A toy dog's ears hang from its head and swing freely by 20° each way. Design the pivot that joins one ear to the head. Measure outward from the dog's middle plane, along the ear's axis, in mm.

The head has a bore of 10.3 from 33 to 39.3, split lengthwise between two shells that close round the pivot. Inside, from 28 to 33, is a pocket of 15.6. Two notches, opposite each other on the split, run along the bore out to radius 7.2 and reach 32° to either side.

The ear has a flat round seat, 19.4 across, at 41.9 and square to the axis. Two holes of 2.7 go into it, 5.5 each side of the axis, in line with the notches' middles.

A child can pull the ear outward with 30 N, about 45 below the axis. The ear is added after the head is closed. 200,000 a year.

Because the head closes round it, the pivot needs no screw: a flange, 15 mm across and 2 thick, is trapped in the pocket. Under a 30 N pull it shears at about 0.5 MPa.

Bending is the harder case. 30 N × 45 mm = 1,350 N mm on the 10 mm stub, which is hollow with walls of about 2 mm, gives 16 MPa. ABS carries that, and the hollow keeps the moulding free of thick sections.

Two lugs, each 24° wide, run along the stub in the notches. With 32° of room to either side, they stop the ear at 20°.

Outside the head the pivot widens to a 21 mm disc, which gives the ear's seat a full face for cement. Two 2.4 mm pegs, 2 mm long, enter the ear's holes and fix its angle to the stops. Gaps of at least 0.2 mm at the flange and 0.3 mm at the disc keep the ear swinging freely. Two mould slides form the neck between them.

The part in FreeCAD (millimetres):

```python
"""Ear pivot. A flanged stub, trapped between face and skull; the ear is cemented on its two keys. Z counts from the dog's middle."""

import FreeCAD as App
import Part
from FreeCAD import Vector

PEG_D = 2.4                                 # locating pegs
LUG, TWO_LUGS = 12, (0, 180)                # half the angle of a stop lug, and where a pair of them stands
EAR_BOSS_R, EAR_BOSS_Y, EAR_KEYS = 10.5, (39.6, 41.9), (-5.5, 5.5)
EAR_STUB_R, EAR_BEARING, EAR_FLANGE = 5, (33, 39.3), (2.5, 2)


def corners(x0, x1, y0, y1):
    return [(x0, y0), (x1, y0), (x1, y1), (x0, y1)]


def profile(points):
    """Half the section of a round piece, from (radius, z)."""
    return Part.Face(Part.makePolygon([Vector(r, 0, z) for r, z in points + points[:1]]))


def turned(points, sweep=360):
    """A profile turned about Z; a part turn lies evenly about +X."""
    solid = profile(points).revolve(Vector(0, 0, 0), Vector(0, 0, 1), sweep)
    if sweep < 360:
        solid.rotate(Vector(0, 0, 0), Vector(0, 0, 1), -sweep / 2)
    return solid


def sector(r0, r1, z0, z1, half):
    return turned(corners(r0, r1, z0, z1), 2 * half)


y0, r, (b0, b1), (wide, thick) = EAR_BEARING[0], EAR_STUB_R, EAR_BOSS_Y, EAR_FLANGE
stub = [(r - 2.1, y0 - 0.3 - thick), (r + wide, y0 - 0.3 - thick), (r + wide, y0 - 0.3), (r, y0 - 0.2), (r, b0)]
boss = [(EAR_BOSS_R - 1, b0 + 0.1), (EAR_BOSS_R, b0 + 1), (EAR_BOSS_R, b1), (r - 1.95, b1)]
pivot = turned(stub + boss)
lug = sector(r - 1, r + 1.9, y0 - 1, b0 + 1, LUG)
lugs = [lug.rotated(Vector(0, 0, 0), Vector(0, 0, 1), a) for a in TWO_LUGS]
keys = [Part.makeCylinder(PEG_D / 2, 2, Vector(x, 0, b1)) for x in EAR_KEYS]

result = pivot.multiFuse(lugs + keys).removeSplitter()
Part.show(result)
```
